- Job: lets M4 countersunk screws, and in two places studs, clamp steel parts on both sides of a plastic vessel wall without squeezing the plastic.
- Wall: polypropylene sheet, nominally 6 mm; its thickness varies from lot to lot.
- Holes in the wall: 7.3, 8.5 or 10.5 mm, by position. In the largest, the wall must be free to slide 1.4 mm as it warms by 40 K.
- Clamp force: up to 2 kN, between metal sheets bent to a radius of about 105 mm.
- Warm, damp, wiped with alcohol.
- 2,700 a year.

Length is what matters. If the sleeve is shorter than the wall, the plastic is clamped and creeps; if it is much longer, the wall rattles. So it is 6 mm long, and the second end is faced to the measured thickness of each lot of sheet.

A 7 mm outside diameter fits the tightest hole with 0.15 mm all round, and leaves 1.75 mm in the largest, against 1.4 mm of movement. One size serves every position.

The bore is 4.3 mm, opened to 5.2 mm at both mouths. That leads the screw in, clears the root of its head, and means the sleeve can go in either way round. The ring left at the ends is 17.2 mm², so 2 kN gives 116 MPa on average, which 304 stainless carries. It is turned from bar.

The part in OpenSCAD (millimetres):

```openscad
// Wall sleeve.

$fn = 96;

WALL_T = 6;
// a steel sleeve as long as the wall is thick takes each screw's pull, so no plastic is clamped
SLEEVE_D = 7;
SLEEVE_BORE = 4.3;
SLEEVE_MOUTH = 5.2;

module sleeve() {  // its mouths lead the screw in and clear the root of its head
    chamfer = (SLEEVE_MOUTH - SLEEVE_BORE) / 2;
    rotate_extrude()
        polygon([
            [SLEEVE_MOUTH / 2, 0],
            [SLEEVE_D / 2, 0],
            [SLEEVE_D / 2, WALL_T],
            [SLEEVE_MOUTH / 2, WALL_T],
            [SLEEVE_BORE / 2, WALL_T - chamfer],
            [SLEEVE_BORE / 2, chamfer]
        ]);
}

sleeve();
```
